- With the power off, an operator turns a small lift's motor by hand with this piece, to a fraction of a millimetre.
- Datum: the motor's rear face and shaft axis.
- Shaft: Ø6.35, 16 mm long, with a flat 0.5 mm deep.
- The motor's body is 56 mm square. Its rear face has screws in it and must not be touched.
- Room: up to 25 mm behind the motor.
- Torque to turn: about 0.02 N m for the load, and the motor's detent on top.
- In powered use it spins with the motor at about 200 rev/min.
- It must come off for service with ordinary tools.
- Clean laboratory, bare or gloved fingers.
- 150 a year.

The grip needs a fair diameter for fine turning but little length. I turn it from aluminium bar: a Ø37 rim, 9 mm wide, on a Ø14 hub 10 mm long. The light metal adds little inertia to the motor.

The hub stops 3 mm short of the motor, so the rim begins 13 mm behind it. Fingers fit in there, and so does the hex key. The whole ends 22 mm behind the motor, inside the 25 allowed.

The bore is reamed to 6.38 mm, a close slip fit that keeps the rim running true, and is 13.2 mm deep for the 13 mm of shaft that enters. It is blind, so the face stays closed. One M3 set screw in the hub bears on the shaft's flat. A 4 mm screw ends just below the hub's surface, so nothing sticks out while it spins.

A fine straight knurl, 0.2 mm deep, gives grip, and 0.8 mm chamfers take the edge off the rim.

The model, in build123d:

```python
"""Lift knob. z = 0 is the hub's end, 3 mm behind the motor's rear face; z runs along the shaft's axis, away from the motor."""

from dataclasses import dataclass
from math import radians, tan
from build123d import *

Y = Vector(0, 1, 0)
Z = Vector(0, 0, 1)
PITCH = {2: 0.4, 2.5: 0.45, 3: 0.5, 4: 0.7, 5: 0.8, 6: 1}
CORE = {2: 1.6, 2.5: 2.05, 3: 2.5, 4: 3.3, 5: 4.2, 6: 5}
POINT = 0.5 / tan(radians(59))  # a drill point's length over its diameter
LEAD_IN = 0.3


@dataclass(frozen=True)
class Motor:
    """A 1.8 degree stepper with a shaft at both ends; its front face has the NEMA sizes."""
    side: float
    holes: float
    screw: float
    deep: float  # of the fixing holes
    pilot: float
    shaft: float
    nose: float  # front shaft
    tail: float  # rear shaft
    front: float  # lengths of front bell, stator and rear bell
    stack: float
    rear: float
    boss: tuple  # the socket on the rear bell: how far it stands out, and its width

    @property
    def length(self):
        return self.front + self.stack + self.rear


NEMA23 = Motor(56.4, 47.14, 5.1, 5, 38.1, 6.35, 20.5, 16, 8, 58, 11, (10, 21))


@dataclass(frozen=True)
class Knob:
    d: float
    rim: float
    hub_d: float
    hub: float
    gap: float  # from the motor's rear face
    motor: Motor
    teeth: int


LIFT_KNOB = Knob(37, 9, 14, 10, 3, NEMA23, 116)
KNOB_EDGE, KNURL_DEPTH = 0.8, 0.2


def section(points):
    """The half section through (diameter, z) points."""
    return Face(Wire.make_polygon([(d / 2, 0, z) for d, z in points]))


def turn(points, mode=Mode.ADD):
    revolve(section(points), Axis.Z, mode=mode)


@dataclass(frozen=True)
class Holes:
    """Holes of one kind: their mouths, the way in, and the full diameter's depth."""
    name: str
    kind: str  # tap, drill, ream or bore
    d: float
    mouths: list
    into: Vector
    depth: float
    through: bool = True
    head: tuple = ()  # counterbore: diameter, depth
    sink: float = 0  # countersink's diameter

    @property
    def drilled(self):
        """The drill's diameter, and how deep its full diameter goes."""
        if self.kind == "tap":
            return CORE[self.d], self.depth + (0 if self.through else 1.5 * PITCH[self.d] + 0.1)
        if self.kind == "ream":
            return round(self.d - 0.2, 1), self.depth + (0 if self.through else 0.6)
        return self.d, self.depth

    def cutter(self):
        d, depth = self.drilled
        if self.head:
            mouth = [(self.head[0], 0), self.head, (self.d, self.head[1])]
        else:
            mouth = [(self.sink, 0), (self.d, (self.sink - self.d) / 2)] if self.sink else [(self.d, 0)]
        end = [(0, self.depth)]
        if not self.through and self.kind != "bore":
            end = [(d, self.depth), (d, depth)] * (d != self.d) + [(0, depth + POINT * d)]
        return Solid.revolve(section([(0, 0), *mouth, (self.d, self.depth), *end]), 360, Axis.Z)

    def seats(self, depth=None):
        """Where the screws' heads bear, or what stands so deep in the holes."""
        depth = (self.head[1] if self.head else 0) if depth is None else depth
        return [Plane(Vector(p) + self.into * depth, z_dir=-self.into).location for p in self.mouths]


def tapped(name, m, mouths, into, depth, through=False):
    return Holes(name, "tap", m, mouths, into, depth, through)


def reamed(name, d, mouths, into, depth, through=False):
    return Holes(name, "ream", d, mouths, into, depth, through, sink=d + 2 * LEAD_IN)


def table(*holes):
    return {h.name: h for h in holes}


def drill(holes):
    for h in holes.values():
        add([Plane(p, z_dir=h.into) * h.cutter() for p in h.mouths], mode=Mode.SUBTRACT)


def knob_profile(knob):
    """From the hub's end to the face."""
    top = knob.hub + knob.rim
    return [(knob.hub_d - 2 * LEAD_IN, 0), (knob.hub_d, LEAD_IN), (knob.hub_d, knob.hub), (knob.d - 2 * KNOB_EDGE, knob.hub),
            (knob.d, knob.hub + KNOB_EDGE), (knob.d, top - KNOB_EDGE), (knob.d - 2 * KNOB_EDGE, top)]


def knob_holes(knob):
    return table(reamed("shaft", round(knob.motor.shaft + 0.03, 2), [(0, 0, 0)], Z, knob.motor.tail - knob.gap + 0.2),
                 tapped("set screw", 3, [(0, knob.hub_d / 2, knob.hub / 2)], -Y, knob.hub_d / 2 - 1.5, True))


knob = LIFT_KNOB

with BuildPart() as part:
    turn([(0, 0), *knob_profile(knob), (0, knob.hub + knob.rim)])
    with BuildSketch(Plane.XY.offset(knob.hub)):  # a straight knurl
        with PolarLocations(knob.d / 2, knob.teeth):
            RegularPolygon(KNURL_DEPTH, 4)
    extrude(amount=knob.rim, mode=Mode.SUBTRACT)
    drill(knob_holes(knob))

result = part.part
```
